Needed: 40,000 a year of a small plain bearing, two for each roller of a peristaltic pump.

- **Roller:** stainless steel, 20 mm long, with a plain 6.00 mm bore and an outside of 14 mm. One bearing goes into each end and turns with the roller.
- **Axle:** fixed, brass, 4.00 mm across.
- **Discs:** the axle stands between two aluminium discs, 22 mm apart. The roller's steel ends may never rub on them. Some end play must remain, up to 0.5 mm in all.
- **Load:** about 40 N sideways on each bearing, at up to 230 rpm.
- **Surroundings:** 0 to 40 °C, no lubricant, and now and then water or 70% ethanol from a split tube.
- **Keeping in place:** the bearing must not be able to work its way out of the roller.

Sleeve and thrust washer are one piece, so there is only one part to fit at each end of a roller. At 40,000 a year a mould pays. Acetal runs dry on brass, and water and ethanol don't harm it.

The sleeve is 6.08 mm outside and is pressed into the 6.00 mm bore. That closes its own bore from 4.26 to about 4.18 mm, which leaves 0.18 mm of play on the axle. The last 0.5 mm tapers to 5.78 mm, to start it straight.

The flange is 9 mm across and 0.8 mm thick. Two of them with the roller make 21.6 mm, so 0.4 mm of end play is left between the discs. The flange is caught between roller and disc and can't come out.

The bore closes only where the roller grips the sleeve, not in the flange or at the tapered tip. So the bush bears over about 4.6 mm, at 40 / (4 x 4.6) = 2.2 MPa. At 230 rpm it slides on the axle at 3.14 x 4 x 230 / 60 = 48 mm/s, which makes 2.2 x 0.048 = 0.11 MPa m/s. Held steadily, that is about the limit for plain acetal running dry. But a roller carries the load only while it squeezes the tubes, over 108° of each turn of the rotor, so the mean is 0.11 x 108 / 360 = 0.03 MPa m/s. Sleeve and flange are nearly equally thick, so they cool evenly.

The model, in build123d:

```python
"""Bush. Sleeve and thrust washer in one, captive by its flange; pressing closes the bore by 0.08. z = 0 is the roller's end"""

from build123d import *

ROLLER_BORE = 6
PIN_D = 4
BUSH_L, BUSH_FLANGE = 5, (9, 0.8)


def turned(*profile):
    """Revolves a profile of (radius, z) about Z."""
    with BuildSketch(Plane.XZ) as half:
        Polygon(*profile, align=None)
    revolve(half.sketch, Axis.Z)


(flange, thick), bore, outer = BUSH_FLANGE, PIN_D / 2 + 0.13, ROLLER_BORE / 2 + 0.04
with BuildPart() as bush:
    turned((bore, -thick), (flange / 2, -thick), (flange / 2, 0), (outer, 0), (outer, BUSH_L - 0.5), (outer - 0.15, BUSH_L), (bore, BUSH_L))

result = bush.part
```
